Design the hub of a track wheel for a 337 kg mower. Two sealed ball bearings 20 × 47 × 14 sit in it with their outer faces 48 mm apart, and a 26 mm spacer runs between their inner rings. Two dished steel discs, 3 mm thick with 58.3 mm bores, go on from the ends; their inner faces must stand 10 mm either side of the middle and run true to the bearings. When the machine rocks over an edge, one wheel can carry 2 kN. The wheel turns on a standing axle, at walking pace, in mud and water. We need 2,400 a year for these wheels, and 600 more of the same hub for idlers, whose single 12 mm disc has a 62.3 mm bore.

The discs are best welded on, so the hub has to be weldable: S235, turned from thick tube. Weld heat would pull finished bearing seats out of round, so they are bored afterwards, from both ends.

The outside is 58 mm, with a 62 mm band 20 mm wide in the middle. The band's ends are the stops that set the two discs 10 mm from the centre. The same band fills the bore of an idler disc, so one hub serves both wheels.

The seats are 46.98 mm across and 14 mm deep, which grips the turning outer rings. Between them a 41 mm land, 20 mm long, gives each ring a 3 mm shoulder and leaves the spacer free.

That leaves 5.5 mm of wall round each bearing, ample for 2 kN. Chamfers of 0.5 mm lead the bearings in.

CAD program (CadQuery, mm):

```python
"""Bogie hub. Carries two dishes against its band, or the idler on it; the bearings stop on the land between their seats."""

import cadquery as cq

LEAD_IN = 0.5
DISH_SEAT = 10
HUB_D, HUB_BAND_D, HUB_L = 58, 62, 48
WHEEL_BEARING = (20, 47, 14)
WHEEL_SEAT = WHEEL_BEARING[1] - 0.02
WHEEL_LAND = 41

seat, width = WHEEL_SEAT, WHEEL_BEARING[2]
result = (
    cq.Workplane("XY")
    .circle(HUB_D / 2)
    .extrude(HUB_L / 2, both=True)
    .union(cq.Workplane("XY").circle(HUB_BAND_D / 2).extrude(DISH_SEAT, both=True))
    .cut(cq.Workplane("XY").circle(WHEEL_LAND / 2).extrude(HUB_L / 2, both=True))
    .cut(cq.Workplane("XY", origin=(0, 0, HUB_L / 2 - width)).circle(seat / 2).extrude(width))
    .cut(cq.Workplane("XY", origin=(0, 0, -HUB_L / 2)).circle(seat / 2).extrude(width))
    .faces("<Z or >Z")
    .edges("%CIRCLE")
    .chamfer(LEAD_IN)
)
```
